- This is the rear end of a toy racing car, including whatever makes it look like one with rear wings.
- Datum: the upright faces at the chassis's end, and the axis of the two pegs on them. The pegs point rearward at y = ±13, 4 mm across and 3.8 mm long. Four crush ribs at each peg's root measure 4.18 mm across, for 1.7 mm; only they are to grip.
- Engine cover ahead, to be continued in line: half width 17.5 at 5.3 below the axis, 17.3 at 1.9 above, 16.5 at 4 above, 11 at 6.6 above. Its rear edge slopes from 4.3 ahead of the datum at 5.3 below the axis to 0.3 ahead at 2.4 above, and is nearly upright from there. Leave a 0.3 mm seam. The chassis's top edge runs on under both, 5.3 below the axis.
- The cover goes on afterwards, from above. It has two fingers 3 mm wide at y = ±7.8, with front faces 3.3 mm ahead of the datum and tips 3.1 mm above the axis. They can lock this part.
- Rear tyres: 18 mm across, centred 6.3 ahead and 8.6 below, from y = ±22.2 outward.
- Load: the 60 g car picked up by it, and knocks.
- 100,000 a year, fitted by hand.

Wings, pylons and rear end could be three or more pieces, but small glued or pegged wings would come off first. I make them one ABS moulding, pulled lengthwise. In that direction the core forms the peg holes and hollows the pylons into open ducts.

Each wing is the roof of its pylon, about 20 x 15 mm and 1.6 mm thick at most. It sits 10 mm above the peg axis, well clear of the tyres. Its underside is lowest where the pylon begins and has 0.6° of draft both ways from there, so both mould halves let go.

A 1.6 mm bulkhead joins the two sides. Two tongues reach forward from it, each with a lip whose rear face lies 3.5 mm ahead of the datum. The cover's fingers drop behind the lips, so the tail can't slide off its pegs until the cover is lifted.

The part in CadQuery (millimetres):

```python
"""Tail. x runs rearward from the front axle, y to the car's right, z up from the ground. The brief's datum is x = 111.3 (TAIL_X), z = 17.6 (TAIL_PEG_Z)."""

import math
import cadquery as cq

WALL = 1.2
DRAFT = 1.5
SLOPE = math.tan(math.radians(DRAFT))
LAND = 2.9
PEG_PLAY = 0.1
SOCKET_DEPTH = 4.6
SEAM = 0.3
DECK = [(11, 24.2), (16.5, 21.6), (17.3, 19.5)]  # half section
WAIST_Y, WAIST_Z = 17.5, 12.3  # where the cover meets the chassis
COVER_END = [(107, WAIST_Z), (111, 20), (110.7, 26)]
TAIL_X, BULKHEAD_T = COVER_END[1][0] + SEAM, 1.6
BOOM_Y = 9.8
BOOM_END = [(116.5, WAIST_Z), (122, 15), (124.6, 19.4), (124.8, 24)]
BOOM_TAPER = 0.17  # of its outer side, per mm
TAIL_PEG_D, TAIL_PEG_Y, TAIL_PEG_Z = 4, 13, 17.6
TONGUE_Y, TONGUE_Z, TONGUE_W, TONGUE_T, LOCK_X = 7.8, 20.4, 3, 1.4, 107.8  # the cover's fingers drop behind its lips
PYLON = [(9.9, 21), (16.2, 21), (20.4, 27.6), (12.9, 27.6)]  # section
PYLON_FRONT, PYLON_L, PYLON_RAKE = 111.6, 9.4, 3.8
WING_Z, WING_T, WING_EDGE, WING_CORNER, WING_DRAFT = 27.6, 1.5, 0.5, 0.8, 0.6  # a wing is the roof of its pylon, and thins toward its trailing edge
WING_LEADING = [(112.2, 12.8), (113.2, 21), (116, 29.7)]
WING_TRAILING = [(127.4, 29.4), (127.4, 9.5), (119.4, 9.3)]


def inset(points, depth):
    """Each corner of an open polyline, moved to the left of its way by depth."""
    ways = [(cq.Vector(*b) - cq.Vector(*a)).normalized() for a, b in zip(points, points[1:])]
    lefts = [cq.Vector(-w.y, w.x) for w in (ways[0], *ways, ways[-1])]
    moved = [cq.Vector(*p) + (a + b) * (depth / (1 + a.dot(b))) for p, a, b in zip(points, lefts, lefts[1:])]
    return [(p.x, p.y) for p in moved]


def across(side_view):
    """A polygon drawn in x and z, carried from y = 40 to y = -40."""
    return cq.Workplane("XZ", origin=(0, 40, 0)).polyline(side_view).close().extrude(80)


def left_and_right(body):
    return body.mirror("XZ", union=True)


def deck_section(depth=0.0, bottom=WAIST_Z, drop=0.0, narrow=0.0):
    """Section of the rear deck in y and z, depth inside its skin; its top lower by drop, its sides nearer by narrow."""
    half = [(WAIST_Y - narrow, WAIST_Z)] + [(y - narrow, z - drop) for y, z in DECK[::-1]]
    outline = inset(half + [(-y, z) for y, z in half[::-1]], depth)
    wire = cq.Wire.makePolygon([(outline[0][0], bottom), *outline[1:-1], (outline[-1][0], bottom)], close=True)
    return wire.fillet2D(1.5, [v for v in wire.Vertices() if v.Y > 16])


def lengthwise(sections):
    """A ruled solid through wires drawn in y and z, given as (x, wire)."""
    wires = [wire.moved(cq.Location(cq.Plane.named("YZ", (x, 0, 0)))) for x, wire in sections]
    return cq.Workplane(obj=cq.Solid.makeLoft(wires, True))


def pylon_form(wall=0.0):
    """A pylon before its ends are raked, or the duct through it."""
    sections = []
    for run in (-3, 16):
        narrow = run * BOOM_TAPER
        corners = [(y - narrow * (k in (1, 2)), z) for k, (y, z) in enumerate(PYLON)]
        floor, inner, outer, roof = (2.2, 1.1, 1.1, 0.3) if wall else (0, 0, 0, 0)
        sides = inset([corners[3], corners[0]], inner + run * 0.012), inset([corners[1], corners[2]], outer)
        draft = run * 0.012 if wall else 0
        low, high = corners[0][1] + floor * 0.6 + draft, WING_Z - roof - draft
        at = lambda line, z: (line[0][0] + (line[1][0] - line[0][0]) * (z - line[0][1]) / (line[1][1] - line[0][1]), z)
        section = [at(sides[0], low), at(sides[1], low), at(sides[1], high), at(sides[0], high)]
        sections.append((PYLON_FRONT + run, cq.Wire.makePolygon(section, close=True)))
    return lengthwise(sections)


def pylon_rake(x):
    """Side view of a pylon's end that starts at x."""
    knee = PYLON[0][1] + 1.2
    return [(x, 20), (x, knee), (x + PYLON_RAKE, WING_Z), (x + PYLON_RAKE, WING_Z + 1)]


def tail_form():
    """The deck's section carried on behind the seam, narrowing."""
    stations = ((105, 0, 0), (TAIL_X, 0.1, 0.1), (126, 1.3, (126 - TAIL_X) * BOOM_TAPER))
    return lengthwise([(x, deck_section(0, WAIST_Z + 0.15 + (x - 105) * 0.012, drop, narrow)) for x, drop, narrow in stations])


def tail_pocket():
    """The room between the tail's two skirts."""
    return lengthwise([(TAIL_X - 6, deck_section(WALL - 0.05, 10)), (TAIL_X, deck_section(WALL + 0.1, 10))])


def tail_sockets():
    """Holes for the chassis's pegs, which run on to core the booms. Each has a chamfered mouth, a straight land and draft beyond it."""
    r = (TAIL_PEG_D + PEG_PLAY) / 2
    core_r, core_end = (TAIL_PEG_D - 0.1) / 2, 9.6
    profile = [
        (-1, 0),
        (-1, r + 0.25),
        (0, r + 0.25),
        (0.3, r),
        (LAND, r),
        (SOCKET_DEPTH, r - (SOCKET_DEPTH - LAND) * SLOPE),
        (SOCKET_DEPTH, core_r),
        (core_end, core_r - (core_end - SOCKET_DEPTH) * math.tan(math.radians(8))),
        (core_end, 0),
    ]
    socket = (
        cq.Workplane("XY", origin=(TAIL_X, TAIL_PEG_Y, TAIL_PEG_Z))
        .polyline(profile)
        .close()
        .revolve(360, (0, 0), (1, 0))
    )
    return left_and_right(socket)


def tongue_windows():
    """Openings in the bulkhead, through which the mould forms the lips of the tongues."""
    window = (
        cq.Workplane("YZ", origin=(LOCK_X, TONGUE_Y, TONGUE_Z + 1))
        .rect(TONGUE_W, 2)
        .workplane(offset=TAIL_X + BULKHEAD_T + 0.5 - LOCK_X)
        .rect(TONGUE_W + 0.16, 2.32)
        .loft(ruled=True)
    )
    return left_and_right(window)


def wing_section():
    """Side view of a wing. Its underside is lowest where the pylon begins, and has draft from there both ways."""
    front, ridge, back = WING_LEADING[0][0] - 1, PYLON_FRONT + PYLON_RAKE, WING_TRAILING[0][0] + 1
    slope = math.tan(math.radians(WING_DRAFT))
    low = WING_Z - (back - ridge) * slope
    return [(front, low + (ridge - front) * slope), (ridge, low), (back, WING_Z), (back, WING_Z + WING_T - (back - front) * slope), (front, WING_Z + WING_T)]


def rear_wing():
    return (
        cq.Workplane("XY", origin=(0, 0, WING_Z - 1))
        .moveTo(*WING_LEADING[0])
        .threePointArc(*WING_LEADING[1:])
        .polyline(WING_TRAILING, includeCurrent=True)
        .close()
        .extrude(WING_T + 2)
        .edges("|Z")
        .fillet(WING_CORNER)
        .intersect(across(wing_section()))
        .faces(">Z")
        .edges()
        .fillet(WING_EDGE)
    )


tongue = (
    cq.Workplane("YZ", origin=(LOCK_X - WALL, TONGUE_Y, TONGUE_Z + 0.2))
    .rect(TONGUE_W - 0.2, 2 * TONGUE_T + 0.4)
    .workplane(offset=TAIL_X + 0.3 - (LOCK_X - WALL))
    .rect(TONGUE_W - 0.2 + 0.15, 2 * TONGUE_T + 0.4 + 0.15)
    .loft(ruled=True)
)

pylon = pylon_form().intersect(across(pylon_rake(PYLON_FRONT + PYLON_L) + pylon_rake(PYLON_FRONT)[::-1]))

rear = TAIL_X + BULKHEAD_T
between_booms = (
    cq.Workplane("XY", origin=(0, 0, 10))
    .polyline([(TAIL_X, 0.3 - BOOM_Y), (130, -BOOM_Y), (130, BOOM_Y), (TAIL_X, BOOM_Y - 0.3)])
    .close()
    .extrude(20)
    .intersect(across([(rear, 10), (131, 10), (131, 30), (TAIL_X, 30), (TAIL_X, 24.2), (rear, 23.3)]))
)

seam = [(COVER_END[0][0] + SEAM, WAIST_Z), (TAIL_X, COVER_END[1][1]), (TAIL_X, COVER_END[2][1])]
side = (
    cq.Workplane("XZ", origin=(0, 40, 0))
    .spline(BOOM_END)
    .polyline([(BOOM_END[-1][0], seam[2][1]), *seam[::-1]], includeCurrent=True)
    .close()
    .extrude(80)
)

tail = (
    tail_form()
    .intersect(side)
    .cut(between_booms)
    .cut(tail_pocket())
    .union(left_and_right(pylon))
    .cut(left_and_right(pylon_form(WALL)))
    .union(left_and_right(rear_wing()))
    .cut(tail_sockets())
    .union(left_and_right(tongue))
    .cut(tongue_windows())
)

result = tail
```
